The lid of our pressure fryer is held by a hinge at the back and a latch at the front. Each is bolted down through the deck by three M10 studs in a row, 35 mm apart, with the nuts underneath. Every batch loads a row with about 1.1 kN, at worst 1.8 kN, and lets it go again, and the fryer heats and cools daily. We don't want the outer nuts to work loose.

Take the middle stud as datum. The nuts are plain hexagons, 16 mm across flats and 8.4 mm high, on washers 20 mm across and 2 mm thick. The studs have at least 2 mm of thread to spare. The row sits in a bracket with legs 132 mm apart. Fitters work from below, with little room. Make one part for each row, so 2,400 a year.

With three studs in a row, one plate can stop two nuts by holding them against each other. It is 2 mm 304 stainless, laser-cut and tumbled, 94 × 28 mm, and needs no bending up of tabs in a tight place.

The two outer nuts are tightened first, and turned on until their flats line up. The plate is then pushed up over them: each sits in a rectangular window 16.5 mm wide, with its flats against the long sides, and can turn only about 3° before it catches. The windows are 19.2 mm long, which clears the nut's 18.5 mm corners. Being narrower than the washers, they let the plate rest on these.

The middle stud passes a 10.5 mm hole, and its nut clamps the plate. That nut itself is not trapped, so it is the one to check at service.

The part in FreeCAD (millimetres):

```python
"""Lock plate."""

import FreeCAD as App
import Part
from FreeCAD import Vector

STUDS_X = (-35, 0, 35)

plate = Part.makeBox(94, 28, 2, Vector(-47, -14, 0))
corners = [e for e in plate.Edges if e.BoundBox.ZLength > 1]
plate = plate.makeFillet(3, corners)

cuts = [Part.makeCylinder(10.5 / 2, 4, Vector(STUDS_X[1], 0, -1))]
for x in (STUDS_X[0], STUDS_X[2]):
    # traps M10 nuts
    cuts.append(Part.makeBox(19.2, 16.5, 4, Vector(x - 19.2 / 2, -16.5 / 2, -1)))

result = plate.cut(cuts)
Part.show(result)
```
